Between the upper and lower door of a delivery cabin runs a lit band. Behind it we need a rail that carries the band and helps to bear a guest's hand, 200 N down at mid-span.

Datum: the front face of the cabin's door frame, on the centre line, at the band's mid-height. The frame's jambs start 163 mm to each side; there is nothing between them to fix to. A steel bar of 12 x 8 mm section spans the jambs on that face, its upper side 6.5 mm below the datum, and may be joined to the rail.

The band's two screw bosses end 52 mm ahead of the face, 94 mm to each side and 6 mm up. On the same plane sit a sensor, 26 x 22 mm, on the centre line with its middle 2 mm up, and two light bars, 60 x 10 mm, centred 56 mm to each side and 4 mm up. A cable loom runs down the left jamb, 175 mm from the centre. Dry indoor air; 3,000 a year.

The bar below takes the main bending: 200 N x 326 mm / 4 over its 128 mm³ gives 127 MPa. The rail has to reach forward from it and offer an upright face for the lights.

So it is a shelf of 2 mm DC01 steel with one bend, laser-cut, welded to the jambs and the bar, and powder-coated with the frame. The shelf lies on the bar's upper side. At its front a lip 204 mm wide turns up to 13 mm above the band's middle, with its face 52 mm ahead of the frame. That one face takes the sensor, both light bars and, through two 3.9 mm holes, the screws of the lit band.

Notches 4 mm wide at the lip's ends let it bend without tearing the shelf. The shelf runs out to 184 mm on the right jamb, but stops at 170 mm on the left, where the loom has to pass.

CAD program (build123d, mm):

```python
"""Waist rail. The brief's datum is at (0, -148, 682); the front is toward -y and z points up."""

from build123d import *

SIDES = (-1, 1)
SHEET = 2


def pair(x, y):
    return [(s * x, y) for s in SIDES]


JAMB_Y = -148
RAIL_Z = 676.5
RAIL_LIP_Y = -200
BAR_BOSSES = pair(94, 688)


def level(z):
    return Plane.XY.offset(z)


def across(y):
    """Sketch in x and z; the normal points to the front."""
    return Plane.XZ.offset(-y)


def along(x):
    """Sketch in y and z; the normal points to +x."""
    return Plane.YZ.offset(x)


def pad(plane, points, height, r=0, mode=Mode.ADD):
    """Extrudes a polygon along the plane's normal."""
    with BuildSketch(plane) as sketch:
        Polygon(*points, align=None)
        if r:
            fillet(sketch.vertices(), r)
    return extrude(sketch.sketch, height, dir=plane.z_dir, mode=mode)


def discs(plane, centres, d, height, mode=Mode.ADD):
    with BuildSketch(plane) as sketch:
        with Locations(*centres):
            Circle(d / 2)
    return extrude(sketch.sketch, height, dir=plane.z_dir, mode=mode)


def holes(plane, centres, d, depth):
    """Holes that go in against the plane's normal."""
    discs(plane, centres, d, -depth, Mode.SUBTRACT)


def folded(plane, middle, t, width, inside=1):
    """Sheet of thickness t along a middle line; inside is the bends' inner radius in thicknesses."""
    points = [Vector(p) for p in middle]
    normals = [(b - a).normalized().cross(Vector(0, 0, 1)) for a, b in zip(points, points[1:])]
    mitres = [normals[0], *((a + b) / (1 + a.dot(b)) for a, b in zip(normals, normals[1:])), normals[-1]]
    right, left = ([p + m * (s * t / 2) for p, m in zip(points, mitres)] for s in (1, -1))
    with BuildSketch(plane) as sketch:
        Polygon(*right, *left[::-1], align=None)
        for k in range(1, len(points) - 1):
            outer, inner = (right[k], left[k]) if normals[k - 1].cross(normals[k]).Z > 0 else (left[k], right[k])
            fillet(sketch.vertices().sort_by_distance(inner)[0], inside * t)
            fillet(sketch.vertices().sort_by_distance(outer)[0], (inside + 1) * t)
    extrude(sketch.sketch, width, dir=plane.z_dir)


top = level(RAIL_Z + SHEET / 2)
with BuildPart() as part:
    half = [(170, -170), (140, -199), (106, -199), (106, -190)]
    pad(top, [(184, JAMB_Y), *half, *((-x, y) for x, y in half[::-1]), (-170, JAMB_Y)], -SHEET)  # the loom passes its left end
    folded(along(-102), [(-185, RAIL_Z), (RAIL_LIP_Y + 1, RAIL_Z), (RAIL_LIP_Y + 1, 695)], SHEET, 204)
    holes(across(RAIL_LIP_Y), BAR_BOSSES, 3.9, SHEET)

result = part.part
```
